In a drone's rotor motor, one end screw clamps the shaft's whole stack together. Something has to carry that clamping force between the two bearings' inner rings, so that it doesn't pass through the balls.

- Shaft: 12.006 mm across.
- Inner rings: 12 mm bore, 15.8 mm outside. Their facing sides are 28 mm apart.
- Outer rings start at 16.4 mm diameter and stand still, as does the motor's base, whose bore is 21 mm between the bearings.
- The upper outer ring floats on a spring, so small errors in length are taken up.
- Clamping force: allow 4 kN from the M5 screw.
- Speed: up to 4,700 rpm.
- Assembly: the shaft is pushed through from above, blind.
- Quantity: 1,800 a year.

This is a tube in pure compression. What matters is that its ends are square, because a tilted end would cock the inner rings. I turn it from 6061-T6 bar, part it off and face it to 28 mm. The floating upper ring forgives a small error in length.

The outside is 15 mm. That lies inside the inner ring's 15.8 mm face and keeps 0.7 mm away from the standing outer ring. The bore is 12.2 mm, so it slides over the shaft and doesn't fight the bearings for its position.

That leaves a wall of 1.4 mm, and 1 mm at the mouth of the lead-in, where the metal is down to 44 mm². The 4 kN gives 4,000 / 44 = 91 MPa there, about a third of the alloy's yield, so steel would only add weight. A 0.4 mm lead-in at one end of the bore, fitted upward, helps the shaft in; with the 0.4 mm chamfer on the shaft's end it catches an offset of 0.9 mm. That isn't enough by itself: until the shaft is in, nothing centres the spacer, and it can lie 3 mm off in the base's 21 mm bore. So the spacer and the upper bearing must go on over an 11.9 mm guide pin that stands up through the lower bearing, and the shaft then pushes the pin out below.

CAD program (CadQuery, mm):

```python
"""Bearing spacer. The shaft screw clamps through it, and not through the balls."""

import cadquery as cq

LEAD_IN = 0.4
BASE_TOP = 40
BEARING = (12, 24, 6)  # 6901 with two lip seals and C3 clearance
SPACER_D, SPACER_BORE, SPACER_LENGTH = 15, 12.2, BASE_TOP - 2 * BEARING[2]

result = (
    cq.Workplane("XY")
    .circle(SPACER_D / 2)
    .circle(SPACER_BORE / 2)
    .extrude(SPACER_LENGTH)
    .faces(">Z")
    .edges(cq.selectors.RadiusNthSelector(0))
    .chamfer(LEAD_IN)
)
```
